- Joins a shin pad's steel backing plate to the sleeve on which the pad turns.
- Datum: the sleeve's axis and the pad's middle. The sleeve is a steel tube of 34 mm outside diameter. The plate's flat underside is parallel to it, 29 mm from the axis.
- A strap is fixed under the plate, starting 35 mm from the middle on one side. Its screws need the space from there outward.
- The sleeve turns freely, so no moment about its axis reaches this piece.
- Load: 3.5 kN square to the plate, pushing or pulling, up to 40 mm off the middle along the sleeve.
- Sweat and disinfectant.
- 150 a year.

With the sleeve free to turn, the load lies in one plane that contains the sleeve's axis. One upright web in that plane carries it, so no box or pair of ribs is needed.

The gap between tube and plate sets its height at 12 mm. The length is 68 mm, centred under the pad: it stops 1 mm short of the strap and reaches as far the other way, because length resists an off-centre push. At 5 mm thick, 3.5 kN gives 3,500 / (68 × 5) = 10 MPa directly. Forty millimetres off the middle it adds 140 N·m on a modulus of 5 × 68² / 6 = 3,853 mm³, or 36 MPa. The sum is under a quarter of the yield of S235.

It is a plain laser-cut rectangle, welded to the sleeve and the plate along both long edges and coated with them.

The part in FreeCAD (millimetres):

```python
"""Pad web, drawn lying flat: x runs along the sleeve from the pad's middle, y outward from the sleeve's axis. That axis lies in the web's mid-plane, at z = 2.5."""

import FreeCAD as App
import Part
from FreeCAD import Vector

SHIN_PAD = (130, 124, 42)
PAD_WEB = 12
SHIN_STRAP = (90, 3)
STRAP_TAB = 27

STRAP_START = SHIN_PAD[0] / 2 - SHIN_STRAP[1] - STRAP_TAB  # where the strap's fixed end lies, under the plate
t = 5

result = Part.makeBox(2 * (STRAP_START - 1), PAD_WEB, t, Vector(1 - STRAP_START, 17, 0))
Part.show(result)
```
